The left collar closes a robot's chest between neck and shoulder, goes on after the arms, and may be leaned on by staff. From a datum midway between the shoulder axes, with x to the left, y back and z up, the back armour offers shelves at z = 32 for two screws at (72, 52) and (46, 62); the shoulder drive, a cylinder of 60 diameter, lies under it along x with its top at z = 30. The neck's skin is 62 to each side at z = 35 and narrows above, the right collar begins at x = -1, and the moving shoulder cap needs a free room of radius 63 about the shoulder axis from x = 106 outward, tapering to 48 at x = 86, which includes at least 2 of clearance; 100 a year are needed.

This is a thin, doubly curved cover with a moving neighbour, so it is printed in PA12 from nylon powder, 2.5 thick, and painted.

Both screws are at the back, on posts that stand on the shelves and take the screws from above. That leaves the front overhanging. A third post, 8 in diameter at its foot, comes down at x = 78 to 0.5 above the shoulder drive. In normal use it touches nothing; when someone leans on the collar it lands on the drive, and the cover can't sink further there. The front edge stands up to 50 mm ahead of the post and can still bend, so press on that edge of the first print before more are made.

The outer end is hollowed to the cap's room, which leaves at least 2 mm to the cap itself, and the wall follows the hollow round, so that the edge isn't left open. A rising arm closes the gap to some 4 mm, and its drive's peak of 20 N m is some 300 N at 63 mm, enough to crush a finger. Staff may therefore lean on the collar only when the motors are switched off and the arms, which sink without them, have come to rest. The inner edge curves round the neck at up to 66 from the middle. At the back it runs to 1 from the middle, which leaves a 2 mm joint with the right collar. A small three-cornered window is cut in the front face.

The model, in CadQuery:

```python
"""Left collar. x and y are the brief's; z counts from the floor, so that the brief's z = 0 is 1375 here."""

import math
import cadquery as cq

UP = cq.Vector(0, 0, 1)
SHOULDER_X, SHOULDER_Z = 150, 1375
CLEAR = 3.4
WALL = 2.5
POST_D = 9
POST_FLOOR = 2.5
HEAD_BORE = 6.2
MOD_D = 60
ARMHOLE = [(0, -64), (96, -64), (126, -44), (126, 0), (0, 0)]  # diameter and x, from the shoulder's centre, of the room kept free for its moving cap
COLLAR = [(1407, -114, 114, -52, 76, 3.4), (1417, -112, 112, -44, 73, 3), (1432, -90, 90, -30, 68, 2.6), (1448, -63, 63, -14, 62, 2.3)]


def boss(d, z0, z1, points):
    return cq.Workplane("XY", origin=(0, 0, z0)).pushPoints(points).circle(d / 2).extrude(z1 - z0)


def pad(z0, z1, outline):
    """An outline extruded from z0 to z1."""
    return cq.Workplane("XY", origin=(0, 0, z0)).polyline(outline).close().extrude(z1 - z0)


def even(rows, step):
    """Rows at even steps, on curves that pass through the given ones and never overshoot them."""
    gaps = [math.hypot(b[0] - a[0], max(abs(v - u) for u, v in zip(a[1:5], b[1:5]))) for a, b in zip(rows, rows[1:])]
    rates = [[(v - u) / h for u, v in zip(a, b)] for a, b, h in zip(rows, rows[1:], gaps)]
    slopes = [rates[0], *([2 * p * q / (p + q) if p * q > 0 else 0 for p, q in zip(a, b)] for a, b in zip(rates, rates[1:])), rates[-1]]
    run, out = [0], []
    for gap in gaps:
        run.append(run[-1] + gap)
    count = max(round(run[-1] / step), 4)
    for i in range(count + 1):
        at = i * run[-1] / count
        k = min(sum(r <= at for r in run) - 1, len(gaps) - 1)
        t, h = (at - run[k]) / gaps[k], gaps[k]
        out.append([(1 + 2 * t) * (1 - t) ** 2 * a + t * (1 - t) ** 2 * h * p + t * t * (3 - 2 * t) * b + t * t * (t - 1) * h * q
                    for a, b, p, q in zip(rows[k], rows[k + 1], slopes[k], slopes[k + 1])])
    return out


def girth(row, count):
    """Points round one row, from the middle of the back."""
    z, x0, x1, y0, y1, n = row
    points = []
    for k in range(count):
        t = 2 * math.pi * k / count
        u, v = -math.sin(t), math.cos(t)
        r = (abs(u) ** n + abs(v) ** n) ** (-1 / n)
        points.append(cq.Vector((x0 + x1 + (x1 - x0) * r * u) / 2, (y0 + y1 + (y1 - y0) * r * v) / 2, z))
    return points


def body(rows, wall=0, ends=(-1, -1), step=10, count=28):
    """A smooth solid through rows. With a wall, the room inside it; ends: how far that stops short of the bottom and the top."""
    rings = [girth(row, count) for row in even(rows, step)]
    if wall:
        inner = []
        for j, ring in enumerate(rings):
            below, above = rings[max(j - 1, 0)], rings[min(j + 1, len(rings) - 1)]
            shift = ends[0] if j == 0 else -ends[1] if j == len(rings) - 1 else 0
            inner.append([])
            for k, p in enumerate(ring):
                out = (ring[(k + 1) % count] - ring[k - 1]).cross(UP).normalized()
                slope = (above[k] - below[k]).dot(out) / (above[k].z - below[k].z)
                inner[-1].append(p + out * (slope * shift - wall * min(math.hypot(1, slope), 2.6)) + UP * shift)
        rings = inner
    wires = [cq.Wire.assembleEdges([cq.Edge.makeSpline(ring, periodic=True, parameters=list(range(count + 1)))]) for ring in rings]
    return cq.Workplane(obj=cq.Solid.makeLoft(wires))


def armhole(wall=0):
    profile = [(x - wall, (d + wall) / 2 if d else 0) for d, x in ARMHOLE]
    return (
        cq.Workplane("XY", origin=(SHOULDER_X, 0, SHOULDER_Z))
        .polyline(profile)
        .close()
        .revolve(360, (0, 0, 0), (1, 0, 0))
    )


COLLAR_Z = COLLAR[0][0]
COLLAR_SCREWS = [(72, 52), (46, 62)]
REST, REST_Z = [(78, 0)], SHOULDER_Z + MOD_D / 2 + 0.5  # leant on, it rests on the shoulder's drive

# the room inside, less the posts that stay standing in the cover
room = (
    body(COLLAR, WALL)
    .cut(boss(POST_D, COLLAR_Z, COLLAR_Z + 150, COLLAR_SCREWS))
    .cut(boss(POST_D, REST_Z, REST_Z + 150, REST))
    .cut(armhole(WALL))
)

half = pad(1400, 1460, [(40, -60), (46, -36), (64, -14), (66, 14), (58, 42), (36, 58), (1, 63), (1, 90), (130, 90), (130, -60)])
window = pad(1412, 1460, [(62, -26), (86, -26), (82, -9)]).edges("|Z").fillet(2)  # the window in its face

result = (
    body(COLLAR)
    .cut(room)
    .intersect(half)
    .cut(window)
    .cut(armhole())
    .union(boss(POST_D - 1, REST_Z, REST_Z + 3, REST))
    .cut(boss(CLEAR, COLLAR_Z - 1, COLLAR_Z + POST_FLOOR, COLLAR_SCREWS))
    .cut(boss(HEAD_BORE, COLLAR_Z + POST_FLOOR, COLLAR_Z + 150, COLLAR_SCREWS))
)
```
